- Drives the toothed belt of a robot's climbing flipper. It shares a hub with the main track's 36-tooth pulley, and both belts must run at one speed.
- Datum: the hub's flange face, z outward along the axis.
- Hub: 43.95 mm spigot; 61 mm flange with six M4 threads on a 52.5 mm circle, first at 30°. A 61 mm ring clamps from outside.
- Belt: 12.7 mm pitch (section H), teeth 2.3 mm high and 6.1 mm wide at the root. It lies from z −13.9 to 36.9.
- Its V rib, centred at z 6, is 5 mm high and tapers from 6 to 3 mm.
- The main belt ends at z −18.4; the flipper's arm begins at z 27.5 and turns separately.
- Torque: 10 N m driven, 13 N m held. The robot's 245 N may rest on the rim.
- Mud, grit, shocks; 40 a year.

One belt speed means 36 teeth here too, 144.2 mm across. Forty wheels a year don't pay for a mould, so rim, V channel and bore are turned from acetal, then spokes and teeth are milled. Acetal runs well against the belt and doesn't rust.

The arm stands inside the belt's width, so the rim can't back all of it. I take it to 1.5 mm from the arm, 40 mm wide in all, which leaves the belt's outer 10.9 mm free. The V channel is in the middle of the face, with the 12 mm web right beneath it, so the rim overhangs equally on both sides.

The tooth gaps are 7 mm wide and 3 mm deep, which leaves the belt's teeth some play for grit. Eighteen spokes, 2.6 mm thick, keep the wheel light and give a little under shocks. At 13 N m each of the six screws carries 13 / 0.02625 / 6 = 83 N.

The part in CadQuery (millimetres):

```python
"""Flipper pulley. Here z 0 is the rim's inner edge; the hub's flange face, the brief's datum, lies at z 14."""

import math
import cadquery as cq

LEAD_IN = 0.4
CLEARANCE = {2.5: 2.9, 3: 3.4, 4: 4.5, 6: 6.6}
TOOTH_FLANK = 20
PULLEY_TEETH = 36
PULLEY_R = 72.1
RIB_ROOT, RIB_TIP, RIB_H, RIB_PLAY = 6, 3, 5, 0.5
POCKET_R = 3.2
SMALL_W, SMALL_BORE, SMALL_RING_D, SMALL_PCD = 40, 44, 61, 52.5  # the flipper pulley
SPOKES = 18
SPOKE_T = 2.6
WEB_W = 12
RIM_R = 63.5
RIM_EDGE_R = 67
GROOVE_W, GROOVE_H, GROOVE_R = 7, 3, 2.1


def tan(degrees):
    return math.tan(math.radians(degrees))


def window_corner(r):
    """Where the spoke's flank crosses radius r."""
    angle = math.radians(180 / SPOKES) - math.asin(SPOKE_T / 2 / r)
    return r * math.cos(angle), r * math.sin(angle)


radius = PULLEY_R
width = SMALL_W
bore = SMALL_BORE
ring_d = SMALL_RING_D
first_tooth = 0

floor, overhang = PULLEY_R - RIB_H - RIB_PLAY, (width - WEB_W) / 2

ring_r = ring_d / 2 + 0.5
(xi, yi), (xo, yo) = window_corner(ring_r), window_corner(RIM_R)
window = (
    cq.Workplane("XY")
    .moveTo(xi, -yi)
    .lineTo(xo, -yo)
    .threePointArc((RIM_R, 0), (xo, yo))
    .lineTo(xi, yi)
    .threePointArc((ring_r, 0), (xi, -yi))
    .close()
    .extrude(width)
    .edges("|Z")
    .fillet(POCKET_R)
)

over = 1  # the groove's flanks run on past the rim
root = GROOVE_W / 2 - GROOVE_H * tan(TOOTH_FLANK)
mouth = GROOVE_W / 2 + over * tan(TOOTH_FLANK)
groove = (
    cq.Workplane("XY")
    .polyline([(-GROOVE_H, -root), (over, -mouth), (over, mouth), (-GROOVE_H, root)])
    .close()
    .extrude(width)
    .edges("|Z and <X")
    .fillet(GROOVE_R)
)

narrow, wide = RIB_TIP / 2 + RIB_PLAY, RIB_ROOT / 2 + RIB_PLAY
side = [
    (bore / 2, overhang + LEAD_IN),
    (bore / 2 + LEAD_IN, overhang),
    (RIM_R, overhang),
    (RIM_EDGE_R, 0),
    (radius - LEAD_IN, 0),
    (radius, LEAD_IN),
    (radius, width / 2 - wide),  # channel for the belt's V rib
    (floor, width / 2 - narrow),
]
wheel = (
    cq.Workplane("XZ")
    .polyline(side + [(r, width - z) for r, z in side[::-1]])
    .close()
    .revolve(360, (0, 0, 0), (0, 1, 0))
)

windows = (
    cq.Workplane("XY")
    .polarArray(0, 0, 360, SPOKES)
    .eachpoint(lambda loc: window.val().moved(loc))
)
grooves = (
    cq.Workplane("XY")
    .polarArray(radius, first_tooth * 360 / PULLEY_TEETH, 360, PULLEY_TEETH)
    .eachpoint(lambda loc: groove.val().moved(loc))
)
holes = (
    cq.Workplane("XY")
    .polarArray(SMALL_PCD / 2, 30, 360, 6)
    .circle(CLEARANCE[4] / 2)
    .extrude(width)
)

result = wheel.cut(windows).cut(grooves).cut(holes)
```
